A robot's base has a row of push buttons that release the joint brakes by hand. This part surrounds them.
- Seven buttons in a straight row, 20 mm apart, each pressed with a fingertip. Six release one brake each; the seventh must be held together with any of them, or no brake lets go.
- They lie under a 1 mm rubber sheet on a steel lid 3 mm thick. The part must press that sheet down all round and between the buttons, to keep metal dust out; the sheet is cut to the part's outline.
- A palm, a tool or a leaning knee must not press a button.
- The lid offers 126 × 232 mm, with the row along its length, 6 mm to one side of its middle line. It may be drilled and tapped, but not where six Ø4.2 standoffs of a circuit board are pressed into it: 22 mm either side of its middle line, at -68, 10 and 68 mm along it from the middle.
- Indoors, some oil. 300 a year.

A button must be easy to reach on purpose and hard to reach by accident, so each lies at the bottom of a hole. Ø15 admits a fingertip, and leaves 5 mm of material between holes at a pitch of 20. A thickness of 6 mm, with the 1 mm sheet below, keeps the buttons 7 mm under the face. That stops a palm, a knee and any tool wider than the hole. A screwdriver or a hex key still goes in, so for slim tools the plate alone misses the need, and no hole that admits a fingertip can keep them out.

The lid's designer is therefore asked for a hinged flap of 1.5 mm steel over the whole plate. Inside, it is 42 × 154 mm and 11 mm high. That leaves 2 mm all round the plate, and 1.8 mm over the screws' heads, whose tops are 9.2 mm above the lid. The hinge is fixed to the lid along the plate's long side away from the arm, where 38 mm of the lid's width is left. The flap must stay open by itself, since two buttons are held at once. Shut, it keeps slim tools out too. While it is open, the seventh button must serve against them: a tool on one button alone releases no brake.

The plate is 38 × 150 with 6 mm corners. Six M4 screws press it on the rubber. They stand 13 mm either side of the row and midway between buttons, where 6.7 mm remains between screw hole and button hole. The middle pair stands at -10 mm along the lid, since at 10 one screw would run into a standoff. The lid's 3 mm of thread is enough for this clamping.

Acetal resists oil and needs no paint. The piece is flat, so it is laser-cut from sheet; a mould for 300 a year would not pay.

The model, in FreeCAD:

```python
"""Button guard. x and y start at the middle of the lid, so the row lies at x = -6; z = 0 is the guard's underside, on the rubber.
Only the height of the screws' seat is counted from the lid's underside."""

import FreeCAD as App
import Part
from FreeCAD import Vector


def grid(xs, ys):
    return tuple((x, y) for x in xs for y in ys)


CLEAR = {3: 3.4, 4: 4.5, 5: 5.5, 6: 6.6, 8: 9, 10: 11, 12: 13.5, 16: 17.5}

BUTTON_X, BUTTON_HOLE, BUTTON_GUARD, BUTTON_GUARD_THICK = -6, 15, (38, 150), 6
BUTTONS = grid((BUTTON_X,), range(-60, 61, 20))
BUTTON_GUARD_SCREWS = grid((BUTTON_X - 13, BUTTON_X + 13), (-50, -10, 50))


def rod(d, z0, z1, x=0, y=0):
    return Part.makeCylinder(d / 2, z1 - z0, Vector(x, y, z0))


width, height = BUTTON_GUARD
guard = Part.makeBox(width, height, BUTTON_GUARD_THICK, Vector(BUTTON_X - width / 2, -height / 2, 0))
corners = [e for e in guard.Edges if e.BoundBox.ZLength > BUTTON_GUARD_THICK / 2]
guard = guard.makeFillet(6, corners)

holes = [rod(CLEAR[4], 0, BUTTON_GUARD_THICK, x, y) for x, y in BUTTON_GUARD_SCREWS]
holes += [rod(BUTTON_HOLE, 0, BUTTON_GUARD_THICK, x, y) for x, y in BUTTONS]

result = guard.cut(holes)
Part.show(result)
```
